Please design the front bumper of a 100 kg factory robot that drives among people. It must be the first thing to touch, also when pushed in by its full 20 mm.

Datum: the middle of the deck's front edge, at the deck's underside. The deck is 480 mm wide there, with corners of 48 mm radius, and keeps that width for 123 mm to the rear. The bumper slides back below the deck, so it has to stay under the datum. Two stainless push rods of 10 mm carry it from behind, 140 mm to each side and 12 mm below the datum. They reach forward to 13 mm ahead of the edge. Any open ends will get welded plugs.

If the robot drives on against a wall, 500 N act at the middle. The floor is splashed and cleaned daily. The whole robot may be 600 mm wide. Thirty a year.

The bumper has to wrap a 480 mm nose, stay ahead of it after 20 mm of travel, and live with daily cleaning. One bent stainless tube does this without joints or paint that chips.

I take 19 × 1.5 mm tube, with its centre line 15 mm ahead of the deck's edge and 12 mm below it. That leaves 2.5 mm under the deck. Pushed right in, the front still stands 4.5 mm ahead. The bends have a 60 mm centre-line radius, so the tube also stays outside the deck's 48 mm corners. The legs are 504 mm apart and run back to 113 mm behind the edge, along most of the wide nose.

At the middle, 500 N over the 280 mm between the rods gives 35 Nm. The section modulus is 335 mm³, so the stress is 104 MPa.

Two 10 mm holes go through the rear wall only, for the rods to be welded in. A hard corner hit loads the tube most just there, which is to be tested.

CAD program (FreeCAD, mm):

```python
"""Bumper. The origin lies on the tube's centre line at the middle of the front, 15 ahead of the deck's edge and 12 below
its underside; x points to the robot's left, y to its rear, z up. BUMPER_Y and BUMPER_END count from a plane 28 behind that edge."""

import math

import FreeCAD as App
import Part
from FreeCAD import Vector

BUMPER_D = 19
BUMPER_WALL = 1.5
BUMPER_X = 252
BUMPER_Y = -43
BUMPER_R = 60
BUMPER_END = 85
PUSH_X = 140
PUSH_D = 10
FORE = Vector(0, -1, 0)
AFT = Vector(0, 1, 0)
SIDES = (1, -1)


reach = BUMPER_END - BUMPER_Y
bend_x = BUMPER_X - BUMPER_R
mid_x = bend_x + BUMPER_R * math.sqrt(0.5)
mid_y = BUMPER_R - BUMPER_R * math.sqrt(0.5)
path = Part.Wire([
    Part.LineSegment(Vector(BUMPER_X, reach, 0), Vector(BUMPER_X, BUMPER_R, 0)).toShape(),
    Part.Arc(Vector(BUMPER_X, BUMPER_R, 0), Vector(mid_x, mid_y, 0), Vector(bend_x, 0, 0)).toShape(),
    Part.LineSegment(Vector(bend_x, 0, 0), Vector(-bend_x, 0, 0)).toShape(),
    Part.Arc(Vector(-bend_x, 0, 0), Vector(-mid_x, mid_y, 0), Vector(-BUMPER_X, BUMPER_R, 0)).toShape(),
    Part.LineSegment(Vector(-BUMPER_X, BUMPER_R, 0), Vector(-BUMPER_X, reach, 0)).toShape(),
])


def rod(d):
    """A solid round bar of diameter d along the path."""
    profile = Part.Wire([Part.makeCircle(d / 2, Vector(BUMPER_X, reach, 0), FORE)])
    return path.makePipeShell([profile], True, False)


bumper = rod(BUMPER_D).cut(rod(BUMPER_D - 2 * BUMPER_WALL))
# The push holes go through the rear wall only
for s in SIDES:
    bumper = bumper.cut(Part.makeCylinder(PUSH_D / 2, BUMPER_D, Vector(s * PUSH_X, 0, 0), AFT))

result = bumper
Part.show(result)
```
